The touch screen of a delivery robot needs a front housing that joins it to the head's shell. Sizes count from the centre of the screen's glass, which leans back 12.5°. The glass is 178 × 108 mm. Around it lies a bonded acrylic panel, 2 mm thick, 358 mm wide and 127 mm high, flush with the glass. An aluminium plate 22 mm behind the glass face has 4.5 mm holes 112 mm to each side, 18 mm up and 26 mm down. The head's shell begins 42 mm behind the glass, leaning back 5.2°; there it is 407 mm wide and reaches 71 mm up and 79 mm down in the middle. People shove the robot by its head with some 50 N, and wipe it daily. The panel's seat must be free of marks. One per robot, 1,000 a year.

A shape that widens from a 360 mm face to a 407 mm rim suits injection moulding: drawn along the screen's normal, its cheeks are their own draft. Black ABS takes shoves and wiping.

The face is 2.6 mm thick and lies 2 mm behind the glass, so the panel bonded on it comes flush. Its window is 179 × 109 mm, 0.5 mm clear of the glass on every side. The face's outline is 1 mm larger than the panel's all round.

Four bosses run back to the aluminium plate and take 4.2 mm tapping screws from behind. A shove on the housing goes through them into the plate and not into the display, and no screw shows.

A gate on the face would leave a scar under the panel. So the plastic enters from behind, through a post 48 mm long and 4 mm thick at its tip, which meets the face below the window. At the rim, where the cheeks would run out thin, a 0.8 mm land blunts the edge.

The part in FreeCAD (millimetres):

```python
"""Head front, in its place on the robot: z = 0 is the floor, the screen faces -y, and the centre of its glass lies at (0, -66, 1219).

The head stands on two pillars, one at each side, which lean back 5.2 degrees.
"""

import math
import FreeCAD as App
import Part
from FreeCAD import Vector

WALL = 3
SEAM = 0.6
DRAFT = 0.6
BOSS = {2.9: (6, 2.3), 4.2: (8.4, 3.3)}  # tapping screw: boss and pilot hole
COLLAR_TOP = 472
PILLAR_Y = 4
LEAN = 5.2
FEED_POST_D = 4
HEAD_Z, HEAD_U, HEAD_X, HEAD_RIM = 1140, 96, 203.5, 1261
FACE_Y, FACE_Z, FACE_TILT, FACE_T = -66, 1219, 12.5, 2
FACE = (118, 64, 180, 37, 141, -33, 85, -65)  # flat top, corner, end of the side, flat bottom: half width and height of each
CHEEK = (120, 66, 188, 38, 168, -55, 120, -72)
FACE_WALL = 2.6
FACE_POST_V, FACE_POST_BACK = -58, 53  # the head's front is filled from behind, through a post under the display
RIM_LAND = 0.8  # blunts the edge where the cheeks run out
ROOF_ROWS = [(-HEAD_U, HEAD_X, 1290), (-HEAD_U / 2, 215, 1293.5), (0, 218, 1294.5), (HEAD_U / 2, 215, 1293.5), (HEAD_U, HEAD_X, 1290)]  # distance from the pillars' middle, half width, height
ROOF_FLAT, COVE_X, COVE_DROP = 120, 176, 10
SCREEN_W, SCREEN_H = 178, 108
FACE_SCREWS = [(x, v) for x in (-112, 112) for v in (-26, 18)]
BRIDGE_BACK = 22


def slope(degrees):
    return math.tan(math.radians(degrees))


def pillar_y(z):
    """The pillars' middle at a height."""
    return PILLAR_Y + (z - COLLAR_TOP) * slope(LEAN)


def boss(d, length, draft=DRAFT):
    """A drafted round that is d across where it stands and grows along z."""
    return Part.makeCone(d / 2, d / 2 + length * slope(draft), length)


def screw_boss(size, length, depth):
    """A boss with its pilot hole, from its tip along z to the wall."""
    return boss(BOSS[size][0], length).cut(boss(BOSS[size][1], depth, draft=-0.5))


def tilted_plane(y, tilt):
    """Faces -y and leans back; its x runs along x and its y upwards."""
    return App.Placement(Vector(0, y, FACE_Z), App.Rotation(Vector(1, 0, 0), 90 - tilt))


FACE_PLANE = tilted_plane(FACE_Y, FACE_TILT)
FORWARD = FACE_PLANE.Rotation.multVec(Vector(0, 0, 1))


def on_face(x, v, w):
    """A place on the face's plane, w in front of it."""
    return FACE_PLANE * App.Placement(Vector(x, v, w), App.Rotation())


def head_plane(u):
    """Across the head, u behind the pillars' middle and leaning with them; heights count from the face's middle."""
    return tilted_plane(pillar_y(FACE_Z) + u, LEAN)


def arc_middle(start, end):
    """Halfway along the arc that leaves start along x."""
    dx, dy = end[0] - start[0], end[1] - start[1]
    chord = math.hypot(dx, dy)
    return start[0] + chord / 2, start[1] + chord / 2 * dy / (chord + dx)


def line(a, b):
    return Part.LineSegment(a, b).toShape()


def arc(a, b, c):
    return Part.Arc(a, b, c).toShape()


def head_section(plane, row, inset=0.0):
    """Flat top, arched shoulders, straight sides, arcs and a flat bottom."""
    tx, top, cx, cv, sx, sv, bx, bottom = row
    roof, floor = (tx, top - inset), (bx, bottom + inset)
    corner = (cx - 1.15 * inset, cv - 0.3 * inset)
    foot = (sx - inset, sv + inset * (0.5 if sv > bottom else 1.6))
    half = [roof, arc_middle(roof, corner), corner, foot, arc_middle(floor, foot), floor]
    r = [plane.multVec(Vector(x, v, 0)) for x, v in half]
    l = [plane.multVec(Vector(-x, v, 0)) for x, v in half]
    return Part.Wire([
        line(l[0], r[0]),
        arc(r[0], r[1], r[2]),
        line(r[2], r[3]),
        arc(r[3], r[4], r[5]),
        line(r[5], l[5]),
        arc(l[5], l[4], l[3]),
        line(l[3], l[2]),
        arc(l[2], l[1], l[0]),
    ])


def head_row(half, top):
    up = lambda z: (z - FACE_Z) / math.cos(math.radians(LEAN))
    return ROOF_FLAT, up(top), half, up(HEAD_RIM), half, up(HEAD_Z - COVE_DROP), COVE_X, up(HEAD_Z)


def head_front(inset, back):
    rim = head_plane(-HEAD_U - SEAM / 2 + back)
    middle = tilted_plane((FACE_Y + 2 * FACE_T + rim.Base.y) / 2 + back / 2 + 1, (FACE_TILT + LEAN) / 2)
    land = head_section(rim, head_row(*ROOF_ROWS[0][1:]), inset)
    land.translate(FORWARD * RIM_LAND)
    front = head_section(on_face(0, 0, -FACE_T - back), FACE, inset)
    shell = Part.makeLoft([front, head_section(middle, CHEEK, inset), land], True, False, False, 8)
    return shell.fuse(Part.Face(land).extrude(FORWARD * -RIM_LAND))


def window_section(w, growth):
    """The display's window, w in front of the face's plane."""
    radius = 3 + growth
    x, y = (SCREEN_W + 1) / 2 - 3, (SCREEN_H + 1) / 2 - 3
    centres = [(x, y), (-x, y), (-x, -y), (x, -y)]
    edges = []
    for i, (cx, cy) in enumerate(centres):
        nx, ny = centres[(i + 1) % 4]
        a = math.radians(90 * (i + 1))
        reach = Vector(radius * math.cos(a), radius * math.sin(a), 0)
        edges.append(Part.makeCircle(radius, Vector(cx, cy, 0), Vector(0, 0, 1), 90 * i, 90 * (i + 1)))
        edges.append(line(Vector(cx, cy, 0) + reach, Vector(nx, ny, 0) + reach))
    wire = Part.Wire(edges)
    wire.Placement = on_face(0, 0, w)
    return wire


def head_front_outside():
    start = -FACE_T - WALL - 1
    window = Part.makeLoft([window_section(start, 0), window_section(start + 2 * WALL, 2 * WALL * slope(1))], True, True)  # window for the display
    return head_front(0, 0).cut(window)


def head_front_room():
    room = head_front(2.3, FACE_WALL)
    to_face = FACE_PLANE.inverse()
    edges = [e for e in room.Edges if abs(to_face.multVec(e.CenterOfMass).z + FACE_T + FACE_WALL) < 0.01]
    room = room.makeFillet(FACE_WALL / 2, edges)
    for x, v in FACE_SCREWS:
        post = screw_boss(4.2, BRIDGE_BACK - FACE_T - 1, BRIDGE_BACK - FACE_T - WALL)
        post.Placement = on_face(x, v, -BRIDGE_BACK)
        room = room.cut(post)
    return room


def face_post():
    post = boss(FEED_POST_D, FACE_POST_BACK - FACE_T - 1)
    post.Placement = on_face(0, FACE_POST_V, -FACE_POST_BACK)
    return post


result = head_front_outside().cut(head_front_room()).fuse(face_post())
Part.show(result)
```
